To the left of the grille, the tail of a small vehicle's deck needs a closing panel that carries the tail lamp. Measured from the vehicle's centre plane and down from the deck's underside, the deck's skirt has its inner face at 238.5 mm and its lower edge at 83.5 mm, while the grille's side stands at 117 mm down to a depth of 30 mm and then slopes out to 162 mm at 83 mm. The lamp, 61 mm across with a body of 27 mm, is centred at 190 mm out and 42 mm down, with two 2.9 mm tapping screws 21 mm to either side; the panel's face stands 8 mm behind the deck's rear edge, hands push on it, and 50 are needed a year.

A flat sheet would have nothing to hold it to the deck, so I fold two flanges forward: one under the deck, one inside the skirt. Each reaches 24 mm from the panel's face. As the face stands 8 mm behind the deck's edge, 16 mm remain as a lap to weld. The flanges also stiffen the panel against a push.

DC01 sheet of 1.5 mm folds and welds well and takes paint. A 2 mm relief where the two bends meet keeps the corner from tearing.

The inner edge follows the grille 2 mm further out, upright and then sloping, and the lower edge ends 83 mm down, level with the skirt. The lamp's body gets a 27.5 mm hole, with two 2.3 mm holes for its tapping screws.

CAD program (build123d, mm):

```python
"""Left fascia."""

import math
from build123d import *

FRAME_TOP = 472
SHEET = 1.5
DECK_HALF = 240
FASCIA_LOW = 389
FASCIA_KINK = 442
FASCIA_FOOT = 164
FASCIA_LAP = 24
LAMP_X = 190
LAMP_Z = 430
LAMP_EYE = 27
LAMP_SCREW = 21
GRILLE_HALF = 117
UP = Vector(0, 0, 1)
CUT = Mode.SUBTRACT


def outline(points, plane=Plane.XY):
    """A closed sketch through (x, y) or (x, y, corner radius)."""
    points = list(points)
    if sum(a[0] * b[1] - b[0] * a[1] for a, b in zip(points, points[1:] + points[:1])) < 0:
        points.reverse()
    with BuildSketch(plane, mode=Mode.PRIVATE) as sketch:
        Polygon(*[p[:2] for p in points], align=None)
        for x, y, radius in (p for p in points if len(p) == 3):
            fillet(sketch.vertices().sort_by_distance((x, y, 0))[0], radius)
    return sketch.sketch


def prism(points, low, high, plane=Plane.XY, mode=Mode.ADD):
    extrude(outline(points, plane.offset(low)), high - low, dir=plane.z_dir, mode=mode)


def rounds(d, low, high, centres=((0, 0),), plane=Plane.XY, mode=Mode.ADD):
    with BuildSketch(plane.offset(low), mode=Mode.PRIVATE) as sketch:
        with Locations(*centres):
            Circle(d / 2)
    extrude(sketch.sketch, high - low, dir=plane.z_dir, mode=mode)


def holes(d, low, high, centres=((0, 0),), plane=Plane.XY):
    rounds(d, low, high, centres, plane, CUT)


def flange(a, b, t, way, edge, inside=(0, 0)):
    """Folds a flange square up (way 1) or down (-1) from a sheet on z = 0 to t, at a radius of t. Its outer face runs from a to b, and the sheet,
    which lies toward inside, ends 2 t short of it. edge: its height, or its free edge as (along, height) from b back to a. Gives the outer face's plane."""
    a, b, up = Vector(*a), Vector(*b), UP * way
    along, length = (b - a).normalized(), (b - a).length
    out = along.cross(UP) * math.copysign(1, along.cross(UP).dot(a - Vector(*inside)))
    corner = a + UP * (t if way < 0 else 0)
    with BuildSketch(Plane(corner + (up - out) * 2 * t, out, out.cross(up)), mode=Mode.PRIVATE) as bend:
        Circle(2 * t)
        Circle(t, mode=CUT)
        Rectangle(2 * t, 2 * t, align=(Align.MIN, Align.MAX), mode=Mode.INTERSECT)
    extrude(bend.sketch, length, dir=along)
    face = Plane(corner, along, along.cross(up))
    edge = edge if isinstance(edge, list) else [(length, edge, 2), (0, edge, 2)]
    extrude(outline([(0, 2 * t), (length, 2 * t), *edge], face), t, dir=-out)
    return face


def make_right_fascia():
    """Its x starts at the vehicle's centre plane, its y is the height above the floor, with the deck's underside at FRAME_TOP, and its z points rearward.
    Its flanges lap under the deck and inside the skirt."""
    inner, side, top, relief = GRILLE_HALF + 2, DECK_HALF - 3 * SHEET, FRAME_TOP - 2 * SHEET, 2
    with BuildPart() as fascia:
        prism([(inner, top), (inner, FASCIA_KINK), (FASCIA_FOOT, FASCIA_LOW), (side, FASCIA_LOW), (side, top - relief),
               (side - relief, top - relief), (side - relief, top)], 0, SHEET)
        flange((inner, FRAME_TOP), (side - relief, FRAME_TOP), SHEET, -1, FASCIA_LAP)
        flange((DECK_HALF - SHEET, FASCIA_LOW), (DECK_HALF - SHEET, top - relief), SHEET, -1, FASCIA_LAP)
        holes(LAMP_EYE + 0.5, 0, SHEET, [(LAMP_X, LAMP_Z)])
        holes(2.3, 0, SHEET, [(LAMP_X + s * LAMP_SCREW, LAMP_Z) for s in (1, -1)])
    return fascia.part


result = mirror(make_right_fascia(), Plane.YZ)
```
